Above the drop hole of a ball feeder, something must hold back the pile so that only the ball already in the disc's pocket falls. It must yield to a badly seated ball, or to a hand.

Heights are from the deck's top; y runs to the rear. The hole is centred at y = 140, on the middle line. The disc turns about y = 72, is 218 mm across, and its top is at 45 mm; soft pegs on it reach 65 mm. Balls of up to 68.6 mm roll on the deck underneath. One lying on the disc instead may force its way through.

Fixing is on the deck behind the disc, by two M5 screws at 23.8 mm each side of the middle and y = 214, under a common plate. The housing is open there to y = 204, within ±45. Clay and damp. One per machine, 300 a year.

A rigid roof would jam on a half-seated ball, so I bend a hairpin from 2 mm spring wire. Its legs run 40 mm apart over the hole at 73 mm height: the underside clears the largest ball by 3.4 mm and the pegs by 7, yet a second ball can't get down between.

Straight wire alone would be too stiff and overstressed, so each leg starts from a coil of 3¼ turns and 16 mm mean diameter. Coils and wire resist with about 0.43 N for each millimetre of lift over the hole. The largest ball lying on the disc lifts the wire 42 mm. If the coils alone gave, they would turn 0.87 rad, and 800 N mm in 2 mm wire makes 1020 MPa, a little over half of what hard-drawn 301 bears.

The uprights stand at y = 196, behind the disc and inside the housing's opening. Each ends in a flat hook round its screw. The whole part is one run on a wire bender, without welds, and stainless needs no plating.

The model, in CadQuery:

```python
"""Separator. Roofs the drop hole, so that only the ball in the pocket falls. It gives every way, with 0.4 to 1.4 N a mm: a half-seated ball or a
hand pushes it aside. A ball on top of the disc lifts it by 42 at most, with 18 N and 790 MPa in the wire."""

import cadquery as cq


def grid(xs, ys):
    return [(x, y) for y in ys for x in xs]


def both(value, about=0):
    return about - value, about + value


deck_t, deck_z = 2, 431
deck_top = deck_z + deck_t
wire_d, wire_bend = 2, 4
separator_y, separator_z, separator_half = (110, 196), 506, 20  # nose and uprights; height of the legs; half their distance
coil_r, coil_turns, coil_pitch = 8, 3.25, 2.4
hook_y, hook_tail = 214, 6
separator_screws = grid(both(separator_half + coil_turns * coil_pitch - wire_bend), (hook_y,))

(nose, rear), floor, top, coil_l = separator_y, wire_d / 2, separator_z - deck_top, coil_turns * coil_pitch
x, hook_x = separator_half + coil_l, separator_screws[1][0]

start = cq.Vector(hook_x - wire_bend, hook_y - hook_tail, floor)
coil_plane = cq.Plane((x, rear - coil_r, top - coil_r), (0, 1, 0), (-1, 0, 0))
coil = cq.Wire.makeHelix(coil_pitch, coil_l, coil_r, lefthand=True).moved(coil_plane.location)

side = [
    cq.Edge.makeLine(start, cq.Vector(hook_x - wire_bend, hook_y, floor)),
    cq.Edge.makeThreePointArc(
        cq.Vector(hook_x - wire_bend, hook_y, floor), cq.Vector(hook_x, hook_y + wire_bend, floor), cq.Vector(x, hook_y, floor)
    ),
    cq.Edge.makeLine(cq.Vector(x, hook_y, floor), cq.Vector(x, rear + wire_bend, floor)),
    cq.Edge.makeTangentArc(
        cq.Vector(x, rear + wire_bend, floor), cq.Vector(0, -1, 0), cq.Vector(x, rear, floor + wire_bend)
    ),
    cq.Edge.makeLine(cq.Vector(x, rear, floor + wire_bend), cq.Vector(x, rear, top - coil_r)),
    *coil.Edges(),
    cq.Edge.makeLine(cq.Vector(separator_half, rear - coil_r, top), cq.Vector(separator_half, nose + separator_half, top)),
]
nose_arc = cq.Edge.makeThreePointArc(
    cq.Vector(separator_half, nose + separator_half, top),
    cq.Vector(0, nose, top),
    cq.Vector(-separator_half, nose + separator_half, top),
)
path = cq.Wire.assembleEdges(side + [nose_arc] + [edge.mirror("YZ") for edge in reversed(side)])

separator = cq.Workplane("ZX", origin=start.toTuple()).circle(wire_d / 2).sweep(path, transition="transformed")

result = separator
```
